- Seals the bonnet of a UHV valve, and is renewed whenever the bonnet comes off.
- Datum: centre of the slot that the gate passes through. The slot is 11 by 59 mm below and 11.4 by 59 mm above.
- Below: a lapped flat, 66 mm long at the neck, between two ledges 36 mm apart.
- Above: a blunt knife edge, a closed line of 13.5 by 62.5 mm with 2.5 mm corners. It presses with 160 N/mm and should sink in by 0.15 mm. With the joint closed, the tip stands 0.35 mm above the flat.
- Two 3 mm dowels stand at x ±14.5, y 7.5 mm (y along the slot), and must hold the gasket while the bonnet is lowered. M5 screws pass at x ±13, y −24, 0 and 24 mm.
- Baked at up to 250 °C, 1e-10 mbar inside.
- 500 a year, plus spares.

Rubber passes too much gas at this pressure, so the gasket is soft copper. The closed joint leaves 0.35 mm under the knife and the bite is 0.15 mm, which makes the sheet 0.5 mm.

It is cut by laser in one piece, with no joint that could leak, and then silvered. The outline is 18 by 66 mm and the opening 11.4 by 59 mm. That leaves a band 3.3 mm wide along the sides and 3.5 mm at the ends, with the knife's line inside it all the way round.

Two ears carry 3.1 mm holes for the dowels. They reach 35 mm across, inside the 36 mm between the ledges, and lie outside the sealing line.

CAD program (FreeCAD, mm):

```python
"""Bonnet gasket. One flat piece of soft, silvered copper, drawn as it is before the knife bites. Its ears hang on the dowels."""

import FreeCAD as App
import Part
from FreeCAD import Vector

NECK_W = 66
SLOT_W = 59
GASKET_W, GASKET_R, GASKET_T, EAR_W = 18, 4, 0.5, 6
DOWEL_HOLE = 3.1
DOWEL_X = 14.5
DOWEL_Y = 7.5
DOWELS = [(DOWEL_X, DOWEL_Y), (-DOWEL_X, DOWEL_Y)]  # hold the gasket, and lead the bonnet on one way round only
ROOF_W = 11.4


def rounded_plate(width, height, radius):
    plate = Part.makeBox(width, height, GASKET_T, Vector(-width / 2, -height / 2, 0))
    corners = [e for e in plate.Edges if e.BoundBox.ZLength > GASKET_T / 2]
    return plate.makeFillet(radius, corners)


def ears():
    r = EAR_W / 2
    low, high = DOWEL_Y - r, DOWEL_Y + r
    a, b = Vector(-DOWEL_X, low, 0), Vector(DOWEL_X, low, 0)
    c, d = Vector(DOWEL_X, high, 0), Vector(-DOWEL_X, high, 0)
    outline = Part.Wire([
        Part.LineSegment(a, b).toShape(),
        Part.Arc(b, Vector(DOWEL_X + r, DOWEL_Y, 0), c).toShape(),
        Part.LineSegment(c, d).toShape(),
        Part.Arc(d, Vector(-DOWEL_X - r, DOWEL_Y, 0), a).toShape(),
    ])
    return Part.Face(outline).extrude(Vector(0, 0, GASKET_T))


gasket = rounded_plate(GASKET_W, NECK_W, GASKET_R).fuse(ears()).removeSplitter()
gasket = gasket.cut(rounded_plate(ROOF_W, SLOT_W, 1))
for x, y in DOWELS:
    gasket = gasket.cut(Part.makeCylinder(DOWEL_HOLE / 2, GASKET_T, Vector(x, y, 0)))

result = gasket.removeSplitter()
Part.show(result)
```
